- Hollow motor shaft for a robot joint; a cable tube of 19.9 diameter, which turns with the joint's output, passes through it.
- Speed up to 4,000 rpm, torque about 1.8 N m at peak.
- Positions along the axis, from the joint's seat face:
  - reducer cam, 29 bore, from −15.3 to −8, pressed on
  - shaft seal for 30, from −7 to −3
  - ball bearings for 30: −1 to 3, and 32.5 to 36.5
  - magnet rotor, 32.06 bore, from 8 to 28, bonded
  - brake hub, 29 bore, from 36.5 to 45.5, pressed on
  - code wheel, 29.07 bore, from 54 to 58.2; its inner lip stops on the shaft's end at 57, and a set screw holds it
- The bearings are 37 outside. The rotor and front bearing go on from the cam's end, the rest of the list behind them from the other.
- A seal lip runs on the shaft, with grease on one side.
- Yearly need: 3,000.

Pieces arrive from both ends, so the diameters step up towards the middle: 29 under cam and hub, 30 under seal and bearings, 32 under the rotor. A collar of 35 at z = 28 stops the rotor, and the 32 section gives each bearing its shoulder.

The rear journal ends at 36.3, 0.2 short of the bearing's face. The brake hub therefore presses on the bearing ring and not on the step behind it.

The bore is 24, which leaves 2 mm round the cable tube. Under the cam it narrows to 20.5 for 10 mm, so the wall there is 4.3 and doesn't give way to the press fit.

A seal lip at 4,000 rpm wears a groove in soft steel. I use 42CrMo4, turned, hardened and then ground on journals, press seats and rotor seat. The press fits are 0.04 tight.

A grinding wheel leaves a fillet in a plain inner corner, which can hold the cam and the bearings off their shoulders. The ground seat therefore has a relief 1 wide and 0.2 deep beside each of the steps at −8, 3, 28, 32.5 and 36.3, turned before the shaft is hardened.

The seal comes over the cam's end, and the step from 29 to 30 has a chamfer of only 0.2, which can cut the lip. A larger one would take the cam's shoulder. The shaft therefore goes through the seal under a greased fitting sleeve, 0.5 thick, that covers the 29 seat up to the step and tapers to 27 ahead of the shaft's end. The sleeve is drawn off that end before the cam is pressed on.

The model, in CadQuery:

```python
"""Motor shaft 25."""

import math
import cadquery as cq

PRESS = 0.04
BEARING_FIT = 0.01
FLANGE = 5
SHIELD = 3
THIN = 4
SPRING = 1
TUBE_GAP, CAM_LAND = 0.5, 10  # the shaft's bore narrows under the cam
RELIEF, RELIEF_DEPTH = 1, 0.2  # turned into a ground seat beside a step, where the wheel would leave a fillet

SPLINE = 10
STACK, TURNS = 20, 4
SHAFT, BORE, TUBE = 30, 24, 20
BRAKE_LENGTH = 16

spline_z = -FLANGE - SPLINE
stator_z = -FLANGE + 2 * THIN + SPRING
stack_z = stator_z + TURNS
rear_z = stack_z + STACK + TURNS + 2.5
brake_z = rear_z + SHIELD
back_z = brake_z + BRAKE_LENGTH
tail_z = back_z + 3.5


def broken(points):
    """An outline with its chamfers: a point (u, v, c) loses c along both of its edges."""
    out = []
    for k, p in enumerate(points):
        if len(p) == 2:
            out.append(p)
            continue
        for q in (points[k - 1], points[(k + 1) % len(points)]):
            share = p[2] / math.dist(p[:2], q[:2])
            out.append((p[0] + (q[0] - p[0]) * share, p[1] + (q[1] - p[1]) * share))
    return out


def relief(r, step, side=-1):
    """From a seat of radius r down to the foot of the step; side tells on which side of the step the seat lies."""
    start = step + side * RELIEF
    return [(r, start), (r - RELIEF_DEPTH, start), (r - RELIEF_DEPTH, step)]


def shaft_profile():
    bore, land = BORE / 2, (TUBE + TUBE_GAP) / 2
    journal, end = (SHAFT + BEARING_FIT) / 2, (SHAFT - 1 + PRESS) / 2
    tip, cam, first, collar, tail = spline_z, -FLANGE - 3, stator_z - 1, stack_z + STACK, tail_z
    rear, hub = rear_z - THIN / 2, rear_z + THIN / 2 - 0.2  # the brake's hub holds the rear bearing against its shoulder
    return [
        (land, tip), (end, tip, 0.4), *relief(end, cam),
        (journal, cam, 0.2), *relief(journal, first),
        (journal + 1, first, 0.3), *relief(journal + 1, collar),
        (journal + 2.5, collar), (journal + 2.5, collar + 2), (journal + 1, collar + 2),
        (journal + 1, rear), *relief(journal, rear, 1)[::-1],
        (journal, hub, 0.2), *relief(end, hub, 1)[::-1],
        (end, tail, 0.4), (bore, tail), (bore, tip + CAM_LAND + 1), (land, tip + CAM_LAND),
    ]


result = (
    cq.Workplane("XZ")
    .polyline(broken(shaft_profile()))
    .close()
    .revolve(360, (0, 0, 0), (0, 1, 0))
)
```
